Below the door opening of an incubator cabinet, a sill closes the front between the side flanges and backs the lower run of the door seal. Heights are from the cabinet's underside; x is from the middle, to the right seen from behind.

- Side flanges: 1.5 mm thick, edges at x ±265; the fronts must be flush.
- Chamber liner: its front lip lies on the sill from height 212 up, held by 4.2 mm tapping screws at x ±150, height 223.
- Door seal: the shut door pushes 18 N rearward, spread along the sill. The seal is squeezed by only 2 mm, so the sill must stay straight.
- Door switch: snaps into an opening of 19.2 × 12.9 mm at x 220, height 200.
- Console: its foam strip presses on the front between heights 184 and 191.
- Room, from the front face back: 30 mm up to height 214, 8 mm above it.
- 400 a year, wiped with 70% ethanol.

Straightness decides the section. A flat strip of 56 × 1.5 mm, welded at both ends, would bow by 18 × 530³ / (384 × 210,000 × 15.8) = 2.1 mm under the seal. That is as much as the whole squeeze, so the seal would go slack in the middle. A lip folded back along the lower edge, 16 mm deep overall, makes the section about 90 times as stiff, and the bow from bending all but vanishes. A twist remains, because the seal presses at height 223, 47 mm above the lip: 18 × 47 × 530 / (8 × 81,000 × 78) = 0.009 rad in the middle, which moves the sill back by 0.4 mm there. That leaves 1.6 mm of the squeeze, so the seal stays tight.

The lip is at the bottom because there is room for it there; higher up only 8 mm are free.

The face runs from height 175 to 231. That gives the liner screws 8 mm to the upper edge and keeps the lower bend clear of the console's foam. The screws cut their threads in 3.3 mm pilot holes.

It is laser-cut and folded from 1.5 mm DC01, the thickness of the flanges, so that the fronts lie flush when it is welded between them. Powder coating follows with the whole cabinet.

The model, in FreeCAD:

```python
"""Sill. z = 0 is the ground, 40 mm below the cabinet's underside; the front face is at y = 620."""

import math

import FreeCAD as App
import Part
from FreeCAD import Vector

FRONT = Vector(0, 1, 0)
SIDES = (-1, 1)
HALF = 310
DEPTH = 620
T = 1.5
STAINLESS = 1
FRONT_LIP = 45
PILOT = 3.3
SILL_Z = (215, 271)
FLOOR = 275
CEILING = 905
MID = (FLOOR + CEILING) / 2
SEAL_HALF = 284
SEAL_HIGH = 338
GASKET_W = 22
SEAL_Y = DEPTH + STAINLESS
SEAL_X, SEAL_Z = SEAL_HALF - GASKET_W / 2, SEAL_HIGH - GASKET_W / 2
LINER_SCREWS = [Vector(s * x, SEAL_Y, MID + u * z) for x, z in ((SEAL_X, 180), (150, SEAL_Z)) for s in SIDES for u in SIDES]
DOOR_SWITCH = Vector(220, DEPTH, 240)
SWITCH_CUT = (19.2, 12.9)  # the usual snap-in cut-out


def holes(d, points, way, reach=12):
    """Holes that reach to both sides of their points."""
    return [Part.makeCylinder(d / 2, 2 * reach, p - way * reach, way) for p in points]


def bent_sill(t, half):
    """A bent sheet with an upright front and a flange to the back. The inside radius is t."""
    low, high = SILL_Z
    back = DEPTH - t / 2 - 15
    r = 2 * t  # outside radius
    cy, cz = DEPTH - r, low + r

    def at(y, z):
        return Vector(-half, y, z)

    def middle(radius):
        d = radius * math.sqrt(0.5)
        return at(cy + d, cz - d)

    edges = [
        Part.LineSegment(at(DEPTH, high), at(DEPTH, cz)),
        Part.Arc(at(DEPTH, cz), middle(r), at(cy, low)),
        Part.LineSegment(at(cy, low), at(back, low)),
        Part.LineSegment(at(back, low), at(back, low + t)),
        Part.LineSegment(at(back, low + t), at(cy, low + t)),
        Part.Arc(at(cy, low + t), middle(r - t), at(DEPTH - t, cz)),
        Part.LineSegment(at(DEPTH - t, cz), at(DEPTH - t, high)),
        Part.LineSegment(at(DEPTH - t, high), at(DEPTH, high)),
    ]
    profile = Part.Face(Part.Wire([e.toShape() for e in edges]))
    return profile.extrude(Vector(2 * half, 0, 0))


part = bent_sill(T, HALF - FRONT_LIP)
part = part.cut(holes(PILOT, LINER_SCREWS, FRONT))
corner = DOOR_SWITCH - Vector(SWITCH_CUT[0] / 2, 5, SWITCH_CUT[1] / 2)
part = part.cut(Part.makeBox(SWITCH_CUT[0], 10, SWITCH_CUT[1], corner))

result = part
Part.show(result)
```
